A user works a bottle-top pump with up to 50 N by a sliding oval grip, of which this part is the rear half; it runs and turns on a 40 mm guard tube at its foot and on a 47.3 mm ring further up. With heights from the foot, and widths from the axis in the seam plane, the front half has its outer edge at 26 mm and a 2.2 mm wall, rebated 1.1 mm inside and 1.4 mm deep from 5.8 to 158.2 mm up; its hooks catch 7.0 mm behind the seam, at 21.9 to 22.5 mm (0 to 15 mm up) and 19.0 to 19.6 mm (172.5 to 175.5 mm up), and a 10 mm wide claw at the back reaches 25.2 mm out below 173.9 mm. A screwed holder grips a 54 mm rim from 173 to 175.5 mm; 8,000 a year, autoclaved at 121 °C.

PP bears the autoclave and is tough enough for snap seams. The shell is moulded, opening away from the seam, with slides at both ends for the pockets that the main pull can't free.

The outside is half an oval, 52 mm along the seam and 56 mm deep for the whole grip. It blends into a round 57 mm collar under the 54 mm rim. The wall is 2.2 mm.

Guiding needs little contact. The foot's opening has a radius of 20.15 mm, and two ribs, 1.4 mm wide, end on a radius of 23.8 mm: 0.15 mm of play a side at tube and ring.

Along the seam a lap, 1.0 mm thick and 152 mm long, enters the front half's rebate by 1.2 mm and keeps the edges level. Blocks beside the foot give the tall lower hooks a ledge, 6.85 mm behind the seam, so they latch with 0.15 mm to spare. At the top a slot 10.4 mm wide takes the claw, whose toe catches under the remaining edge.

CAD program (FreeCAD, mm):

```python
"""Rear shell."""

import FreeCAD as App
import Part
from FreeCAD import Vector

HOOK_AT = 20.4
HOOK_T = 1.5
HOOK_LENGTH = 7
HOOK_BARB = 0.6
LATCH_PLAY = 0.15
GUARD_D = 40
RING_D = 47.3
GUIDE_X = 10
GUIDE_PLAY = 0.15
OVAL_X, OVAL_Y, SHELL_WALL, SHELL_FLOOR, SHELL_H, COLLAR_R = 26, 28, 2.2, 3, 173, 28.5
TOP_THREAD = 54
TOP_LIP = 2.5
TOP_BORE = 46
FOOT_HOOK, LEDGE_R, LEDGE_HOOK_AT, CLAW_W = 15, 17.2, 17.5, 10
NECK_Z = SHELL_H + TOP_LIP
LEDGE_Z = NECK_Z - SHELL_FLOOR


def outline(*points):
    """A closed outline."""
    return Part.Face(Part.makePolygon([*points, points[0]]))


def turned(*points):
    profile = outline(*[Vector(r, 0, z) for r, z in points])
    return profile.revolve(Vector(0, 0, 0), Vector(0, 0, 1), 360)


def both_sides(points):
    return [*points, *[(-x, y) for x, y in reversed(points)]]


def oval(wall, z, start=1):
    """An ellipse that starts on the +y side, or on the -y side with start=-1."""
    ellipse = Part.Ellipse(Vector(0, start * (OVAL_Y - wall), z), Vector(-start * (OVAL_X - wall), 0, z), Vector(0, 0, z))
    return Part.Wire(ellipse.toShape())


def catches(z, height, inner=HOOK_AT):
    """The pockets that take the front half's hooks."""
    outer, ledge = inner + HOOK_T + 0.05, HOOK_LENGTH - LATCH_PLAY
    points = both_sides([(outer, -1), (outer, ledge), (outer + HOOK_BARB, ledge), (outer + HOOK_BARB, ledge + 2.8)])
    return outline(*[Vector(x, y, z) for x, y in points]).extrude(Vector(0, 0, height))


def housing_body(wall=0):
    """The oval grip, which blends into a round collar; the piston holder grips the lip above it."""
    blend, collar, step = SHELL_H - 12, SHELL_H - 5, SHELL_H - wall
    floor = SHELL_FLOOR if wall else 0
    grip = Part.Face(oval(wall, floor, -1)).extrude(Vector(0, 0, blend - floor))  # its seam is in the half that goes
    if not wall:
        grip = grip.makeFillet(2.8, [e for e in grip.Edges if e.BoundBox.ZMax < 0.1])
    circle = Part.Wire(Part.makeCircle(COLLAR_R - wall, Vector(0, 0, collar)))
    transition = Part.makeLoft([oval(wall, blend), circle], True)
    top = turned((0, collar), (COLLAR_R - wall, collar), (COLLAR_R - wall, step), (TOP_THREAD / 2 - wall, SHELL_H),
                 (TOP_THREAD / 2 - wall, NECK_Z), (0, NECK_Z))
    return grip.fuse(transition).fuse(top).removeSplitter()


def housing():
    whole = housing_body().cut(housing_body(SHELL_WALL))
    whole = whole.fuse(turned((GUARD_D / 2, SHELL_FLOOR), (OVAL_X - 0.1, SHELL_FLOOR), (OVAL_X - 0.1, SHELL_FLOOR + 0.7)))
    whole = whole.cut(Part.makeCylinder(GUARD_D / 2 + GUIDE_PLAY, FOOT_HOOK)).removeSplitter()
    ledge = turned((LEDGE_R, LEDGE_Z), (OVAL_X, LEDGE_Z - 0.8), (OVAL_X, NECK_Z), (LEDGE_R, NECK_Z))  # the upper hooks catch in it
    whole = whole.fuse(ledge).removeSplitter()
    ring_space = Part.makeCylinder(RING_D / 2 + GUIDE_PLAY, NECK_Z)
    for x in (-GUIDE_X, GUIDE_X):  # four ribs that run on the stop ring
        rib = Part.makeBox(1.4, 2 * OVAL_Y - 6, LEDGE_Z - SHELL_FLOOR, Vector(x - 0.7, 3 - OVAL_Y, SHELL_FLOOR))
        whole = whole.fuse(rib.cut(ring_space))
    return whole.removeSplitter()


LAP_X, LAP_Z, LAP_LENGTH = OVAL_X - SHELL_WALL, 6, 152


def claw(inner, play=0):
    """The front half's claw, which holds that half's threaded neck down on this shell; with play, the slot for it."""
    post, low = TOP_BORE / 2 + 1.2 + play, LEDGE_Z
    points = [(inner, NECK_Z), (post, NECK_Z), (post, low + 1.4), (post + 1, low + 1.4),
              (post + 1, low - 4 * play), (inner, low - 4 * play)]
    width = CLAW_W + 2 * play
    return outline(*[Vector(-width / 2, y, z) for y, z in points]).extrude(Vector(width, 0, 0))


shell = housing().common(Part.makeBox(100, 50, 200, Vector(-50, 0, -10)))
ledge = [(LAP_X + 0.2, 2.6), (HOOK_AT + HOOK_T, 5), (HOOK_AT + HOOK_T, HOOK_LENGTH + 2), (LAP_X, HOOK_LENGTH + 2)]
for side in (1, -1):
    catch = outline(*[Vector(side * x, y, SHELL_FLOOR) for x, y in ledge])
    shell = shell.fuse(catch.extrude(Vector(0, 0, FOOT_HOOK - SHELL_FLOOR)))  # the tall hooks catch on it
shell = shell.cut(claw(0, 0.2))
shell = shell.cut(catches(-1, FOOT_HOOK + 1.3))
shell = shell.cut(catches(LEDGE_Z - 1, SHELL_FLOOR + 2, LEDGE_HOOK_AT))
for side in (1, -1):  # lap
    shell = shell.fuse(Part.makeBox(1, 1.2, LAP_LENGTH, Vector(side * (LAP_X + 0.5) - 0.5, -1.2, LAP_Z)))

result = shell.removeSplitter()
Part.show(result)
```
